Inside a socket on a grooming table, this piece backs a sliding square post while a clamp screw presses the post against it. The post is 22 mm square with 3 mm corner radii, and its near face is 20 mm from the socket's back wall. The socket is 25 mm wide inside and 66 mm high between its end plates. Those plates guide the post's two near corners on faces at 45 degrees, which would meet 20.2 mm from the post's axis, and this piece must continue the same faces between them. The screw acts at mid-height with 2 kN. The post may be raised until its foot leaves the lower plate, and still mustn't rock sideways. Expect wet use, and 4,000 a year.

Once the post's foot has left the lower plate, only this piece supports it behind the screw. It therefore runs nearly the full height, as one solid block with the V along it. Each face takes 2,000 / (2 x sin 45°) = 1.4 kN, which S235 bears easily.

The block is sawn from bar 24 mm wide and 22 mm high. That leaves 0.5 mm each side in the socket. At 58 mm long, it leaves 4 mm at each end for a weld bead to the back wall.

The V is milled only 4 mm deep, because the post touches it just at its corners. It ends in a flat 14.5 mm wide and 18 mm from the back, 2 mm behind the post's face. The post can't bottom there, so the clamp force always goes into the two sloping faces.

CAD program (CadQuery, mm):

```python
"""Socket vee. Backs the upright wherever the knob bites it. Its back, z = 0, lies on the socket's wall, and is fillet-welded to it at both ends."""

from math import sqrt
import cadquery as cq

SOCKET = (30, 50, 2.5)
UPRIGHT = (22, 22, 2)
CORNER = 1.5  # outside corner radius of a tube, in walls
LUG_T = 5
END_FACE = 581.5
UPRIGHT_X = 620
SOCKET_L = 76
SOCKET_X = END_FACE + LUG_T + SOCKET[1] / 2
VEE_DEPTH = UPRIGHT[0] - (2 - sqrt(2)) * CORNER * UPRIGHT[2]  # from the upright's axis to the point of the 90 degree V that it is clamped into
VEE_FLOOR = UPRIGHT[0] / 2 + 2  # the V ends in a flat here, 2 behind the upright's near face
VEE_W, VEE_H, VEE_R, BEAD_ROOM = 24, 22, 1, 4  # a block carries the V from guide to guide
VEE_X, VEE_L = SOCKET_X - SOCKET[1] / 2 + SOCKET[2], SOCKET_L - 2 * (LUG_T + BEAD_ROOM)
FLAT_Y, FLAT_Z = VEE_DEPTH - VEE_FLOOR, UPRIGHT_X - VEE_FLOOR - VEE_X  # the flat's half width, and its height over the block's back

mouth = FLAT_Y + VEE_H - FLAT_Z
notch = (
    cq.Workplane("YZ")
    .polyline([(-FLAT_Y, FLAT_Z), (FLAT_Y, FLAT_Z), (mouth, VEE_H), (-mouth, VEE_H)])
    .close()
    .extrude(VEE_L / 2, both=True)
)
vee = (
    cq.Workplane("XY")
    .box(VEE_L, VEE_W, VEE_H, centered=(True, True, False))
    .edges("|X")
    .fillet(VEE_R)
    .cut(notch)
)

result = vee
```
